If a child holds a toy's arm, this part must let the drive click round instead of breaking it. It should pass 0.11 N m always and slip before 0.27 when greased. Run dry, it may carry 0.55 N m.

Axial sizes in mm from the face of the acetal output gear, z = 0. That face has eight conical seats on an 8 mm radius, 4.1 across and 0.9 deep, with flanks 60° from the axis. Gate marks stand on it within 5.5 mm of the axis.

Your part slides on an 8.5 mm sleeve. It hands the torque to a driver whose flange lies at z = 12.8. From the flange come three jaws, 21 outside, 17.4 inside, 59.5° wide each, down to z = 5.3, and an 11 mm stub down to z = 8. A spring, 13.5 outside and 11.5 inside, pushes with 21 to 22 N when 11 to 10 mm long; it should rest at 11. The housing is 24 across. 200,000 a year, please.

Eight flat cones, 0.8 mm high and 4 mm across, sit in the gear's seats. With 22 N at 8 mm, they ride out at 22 x 0.008 x tan(30° + friction angle), 0.11 to 0.15 N m when greased; friction at the jaws adds to that. The true slip torque needs a test.

Nylon is tough and runs against acetal better than acetal would. All features lie along the axis, so it moulds in a plain two-part tool.

The plate is 22 mm across and 1.8 mm thick, which gives the spring its 11 mm. An 11 mm hub centres the spring and ends 1.7 mm short of the driver's stub, twice the lift that the cones need.

Three jaws, 7.5 mm long, fill the gaps between the driver's and overlap them by 4 mm. At 0.55 N m each takes 0.55 / 0.0096 / 3 = 19 N. So far from the axis, friction hinders the sliding much less than it would close to the sleeve. A 0.6 mm recess clears the gate marks.

The model, in CadQuery:

```python
"""Clutch disc."""

from math import cos, radians, sin, tan
import cadquery as cq

DRAFT = 1
RIB_DRAFT = 0.6
FIT = 0.1  # play between bore and sleeve, on the diameter
POSTS, POST_RING, POST_D, POST_H, POST_FLANK = 8, 8, 4, 0.8, 60  # overload clutch; the flanks' angle is from the axis
CLUTCH_D, CLUTCH_T, CLUTCH_HUB_D, CLUTCH_HUB_L = 22, 1.8, 11, 4.5
GATE_ROOM = 0.6  # in the disc, over the gate marks on the output gear's hub
JAWS, JAW_D, JAW_T, JAW_L, JAW_SPAN = 3, 21, 1.8, 7.5, 59.5  # far enough out for the disc to slide on them under torque
SLEEVE_D = 8.5


def polar(radius, angle):
    return radius * cos(radians(angle)), radius * sin(radians(angle))


def slope(angle):
    return tan(radians(angle))


def jaws(root, length):
    """A crown of jaws, which another one fills."""
    outer, inner = JAW_D / 2, JAW_D / 2 - JAW_T
    jaw = (
        cq.Workplane("XY", origin=(0, 0, root))
        .moveTo(*polar(inner, -JAW_SPAN / 2))
        .lineTo(*polar(outer, -JAW_SPAN / 2))
        .threePointArc((outer, 0), polar(outer, JAW_SPAN / 2))
        .lineTo(*polar(inner, JAW_SPAN / 2))
        .threePointArc((inner, 0), polar(inner, -JAW_SPAN / 2))
        .close()
        .extrude(length, taper=RIB_DRAFT)
    )
    crown = jaw
    for i in range(1, JAWS):
        crown = crown.union(jaw.rotate((0, 0, 0), (0, 0, 1), i * 360 / JAWS))
    return crown


disc = (
    cq.Workplane("XY")
    .circle(CLUTCH_D / 2)
    .extrude(CLUTCH_T)
    .faces(">Z")
    .workplane()
    .circle(CLUTCH_HUB_D / 2)
    .extrude(CLUTCH_HUB_L, taper=DRAFT)
)

post = cq.Solid.makeCone(
    POST_D / 2, POST_D / 2 - POST_H * slope(POST_FLANK), POST_H, cq.Vector(0, 0, 0), cq.Vector(0, 0, -1)
)
posts = cq.Workplane("XY").polarArray(POST_RING, 0, 360, POSTS).eachpoint(lambda loc: post.moved(loc))

# The bore, with the chamfer at its mouth and the room for the gate marks
bore_r = (SLEEVE_D + FIT) / 2
gate_r = (2 * POST_RING - POST_D - 0.6) / 2
lead_in = 0.3
top = CLUTCH_T + CLUTCH_HUB_L + 1
bore = (
    cq.Workplane("XZ")
    .polyline(
        [
            (0, 0),
            (gate_r + GATE_ROOM * slope(20), 0),
            (gate_r, GATE_ROOM),
            (bore_r + lead_in, GATE_ROOM),
            (bore_r, GATE_ROOM + lead_in),
            (bore_r, top),
            (0, top),
        ]
    )
    .close()
    .revolve(360, (0, 0), (0, 1))
)

result = disc.union(posts).union(jaws(CLUTCH_T, JAW_L)).cut(bore)
```
